This panel closes the front, or the back, of a naturally cooled transformer case. Warm air must leave above it, and drips must run off outward. An electrician removes it with a spanner.

Measure x from the centre, y inward from the corner-post faces and z from the floor.

- Posts: x 215 to 256 each side, with M6 nuts at x ±233, z 193 and 414.
- Base rail behind: its top edge is at z 116.
- Slotted vent guard: upright face at y 61, with a sill at z 476 reaching out to y 6. Air comes out through it between z 492 and 587.
- Cover: its front edge overhangs the posts by 5 and hangs down to z 582.
- A rating plate goes on one panel of each pair, centred at x 0, z 391, with 3 mm rivets 166 × 132 apart.

Two per unit, 1,000 a year.

A flat sheet with its top leaning inward closes the case and still leaves an air outlet. I choose 1.5 mm DC01 steel, laser-cut, bent once and painted.

The flat part runs from z 94, 22 mm below the rail's top edge, to z 472. It is 490 mm wide, so it covers most of each post. Above that, an 87 mm slope leans in at 30°. Its tip stops about 18 mm short of the guard and leaves 57 mm to the cover's edge for the air. Water that lands on it runs outward.

The slope is only 420 mm wide, so it passes between the posts with 5 mm clear each side. Screw holes are 8 mm for M6, which allows for nuts 1 mm off. Both panels get the four 3.3 mm rivet holes, so one part serves front and back.

The model, in OpenSCAD:

```openscad
// Panel. Outer face on y = 0, so the corner-post faces, the brief's y 0, lie at y = 1.5 here; the top slopes inward to let the warm air out.

$fn = 96;

PANEL_T = 1.5;
RELIEF = 1;  // how far a cut edge stays back from a bend
CORNER_R = 2;  // on sheet corners that a hand can meet
PANEL_W = 490;
PANEL_BOTTOM = 94;
PANEL_TOP = 472;
SLOPE_W = 420;
SLOPE_L = 87;
SLOPE_ANGLE = 30;
PANEL_SCREW_X = 233;
PANEL_SCREW_ZS = [193, 414];
PLATE_W = 176;
PLATE_H = 142;
PLATE_Z = 391;
PLATE_MARGIN = 5;
SCREW_HOLE = 8;
PLATE_RIVET_HOLE = 3.3;
SIDES = [-1, 1];
PLATE_RIVETS = [for (s = SIDES, u = SIDES)
    [s * (PLATE_W / 2 - PLATE_MARGIN), u * (PLATE_H / 2 - PLATE_MARGIN)]];

eps = 0.01;
tip = [SLOPE_L * sin(SLOPE_ANGLE), PANEL_TOP + SLOPE_L * cos(SLOPE_ANGLE)];

function arc(c, r, a0, a1, n = 8) =
    [for (i = [0:n]) let (a = a0 + (a1 - a0) * i / n) c + r * [cos(a), sin(a)]];

// Section of the bent sheet, y across and z up; t is the inner bend radius too.
module folded(t) {
    bend = [2 * t, PANEL_TOP - 2 * t * tan(SLOPE_ANGLE / 2)];
    polygon(concat(
        [[0, PANEL_BOTTOM]],
        arc(bend, 2 * t, 180, 180 - SLOPE_ANGLE),
        [tip, tip + t * [cos(SLOPE_ANGLE), -sin(SLOPE_ANGLE)]],
        arc(bend, t, 180 - SLOPE_ANGLE, 180),
        [[t, PANEL_BOTTOM]]
    ));
}

// Cuts an outline, drawn in x and z, through a sheet with its outer face on y = 0.
module through_sheet() {
    translate([0, PANEL_T + eps, 0])
        rotate([90, 0, 0])
            linear_extrude(PANEL_T + 2 * eps)
                children();
}

// Waste outside a rounded corner at the origin; sx and sz point out of the sheet.
module corner_waste(sx, sz) {
    scale([sx, sz])
        translate([-CORNER_R, -CORNER_R])
            difference() {
                square(CORNER_R + eps);
                circle(CORNER_R);
            }
}

difference() {
    rotate([90, 0, 90])
        linear_extrude(PANEL_W, center = true)
            folded(PANEL_T);

    // the slope is narrower than the panel
    for (s = SIDES)
        translate([s * PANEL_W / 2, 0, PANEL_TOP - 2 * RELIEF + SLOPE_L / 2])
            cube([PANEL_W - SLOPE_W, 2 * SLOPE_L, SLOPE_L], center = true);

    // rounded corners of the slope
    translate([0, tip[0], tip[1]])
        rotate([-SLOPE_ANGLE, 0, 0])
            through_sheet()
                for (s = SIDES)
                    translate([s * SLOPE_W / 2, 0])
                        corner_waste(s, 1);

    through_sheet() {
        // rounded corners of the upright sheet
        for (s = SIDES) {
            translate([s * PANEL_W / 2, PANEL_BOTTOM])
                corner_waste(s, -1);
            translate([s * PANEL_W / 2, PANEL_TOP - 2 * RELIEF])
                corner_waste(s, 1);
        }

        // screw holes
        for (s = SIDES, z = PANEL_SCREW_ZS)
            translate([s * PANEL_SCREW_X, z])
                circle(SCREW_HOLE / 2);

        // plate rivets
        translate([0, PLATE_Z])
            for (p = PLATE_RIVETS)
                translate(p)
                    circle(PLATE_RIVET_HOLE / 2);
    }
}
```
